A servo hangs under a robot's deck, gripped between two brackets. This one places it and receives the deck's screws; one piece must serve left and right.

Datum: the deck's underside above the axle, at the servo's middle; x across, y rearward, z up, mm.
- Servo face at x = 16, with M2 holes at y = −12 and −28, z = −6.5. Its top is at z = −7.5, but at −4 within 5 of either face.
- Standing 2 proud of that face: a disc of radius 11.4 round the axle (z = −20), and a panel ahead of it with its top edge at z = −10.2.
- The other bracket, 1 thick, lies against the deck and slides along x.
- M3 screws from above: (−6, −25), (4, 5) on the left; (6, −25), (−4, 5) on the right.
- Loads: 48 N up at the wheel, 27 outboard; 1.39 N·m drive torque.
- Indoors; 2,000 a year.

At the screws, 6.5 mm lies between the sliding angle and the servo's body, too little to hold a loose nut. A 1 mm plate with clinch nuts 1.5 mm high leaves 4 mm free there.

So the part is a 1 mm angle in DC01, laser cut and bent once to a 1 mm inside radius. The flat leg reaches 11 mm past the servo's middle, under all the screw positions. It has four 4.2 mm clinch holes, and each side of the robot uses two.

The upright leg ends at z = −9.7, which is 0.5 mm above the raised panel and leaves 2 mm of metal below the M2 holes. Near the axle the disc stands higher, so I cut an arc of 12.2 mm radius to clear it by 0.8 mm.

The clinch holes are masked during powder coating, so that the nuts press into bare steel.

The part in build123d (millimetres):

```python
"""Servo bracket. The lower angle, which carries the nuts and places the servo"""

from build123d import *

SHEET = 1
M2_HOLE = 2.4
TYRE_D = 70
AXLE_Z = TYRE_D / 2
DECK_POST = 40
UPPER_Z = AXLE_Z + DECK_POST / 2  # undersides
SERVO_X = 56
SERVO_T = 32  # over the flanges
SERVO_HOLES_X = (4, 12, 20, 28)
SERVO_HOLES_Y = 13.5
SERVO_SCREWS_X = SERVO_HOLES_X[1::2]
BRACKET_BEND_R = 1
BRACKET_LAP = 11  # how far each reaches past the servo's middle
BRACKET_SPAN = (-35, 10)  # in y
BRACKET_DROP = 9.7
BRACKET_HORN_R = 12.2
BRACKET_SCREWS = [(50, -25), (60, 5)]
CLINCH_HOLE = 4.2
SIDES = (-1, 1)
BRACKET_W = SERVO_T + 2 * SHEET
BRACKET_NUTS = [(s * (x - SERVO_X), y) for s in SIDES for x, y in BRACKET_SCREWS]  # two for the left side, two for the right


def clinch_hole():
    with BuildSketch() as hole:
        Circle(CLINCH_HOLE / 2)
    return hole.sketch


side = 1
top = -SHEET
holes = clinch_hole()

front, rear = BRACKET_SPAN
axle_z, back, face = AXLE_Z - UPPER_Z, side * BRACKET_W / 2, side * SERVO_T / 2
with BuildPart() as angle:
    with BuildSketch(Plane.XZ.offset(-rear)) as section:
        corners = [(-side * BRACKET_LAP, top), (back, top), (back, -BRACKET_DROP), (face, -BRACKET_DROP), (face, top - SHEET), (-side * BRACKET_LAP, top - SHEET)]
        Polygon(*corners[::-side], align=None)
        for corner, radius in ((corners[1], BRACKET_BEND_R + SHEET), (corners[4], BRACKET_BEND_R)):
            fillet(section.vertices().sort_by_distance(corner)[0], radius)
    extrude(amount=rear - front)
    fillet(angle.edges().filter_by(GeomType.LINE).filter_by(lambda e: abs(e.length - SHEET) < 0.01), 2 * SHEET)
    with BuildSketch(Plane.YZ):
        with Locations((0, axle_z)):
            Circle(BRACKET_HORN_R)
        with Locations(*[(-x, axle_z + SERVO_HOLES_Y) for x in SERVO_SCREWS_X]):
            Circle(M2_HOLE / 2)
    extrude(amount=BRACKET_W, both=True, mode=Mode.SUBTRACT)
    with BuildSketch(Plane.XY.offset(top)):
        with Locations(*BRACKET_NUTS):
            add(holes)
    extrude(amount=-SHEET, mode=Mode.SUBTRACT)

result = angle.part
```
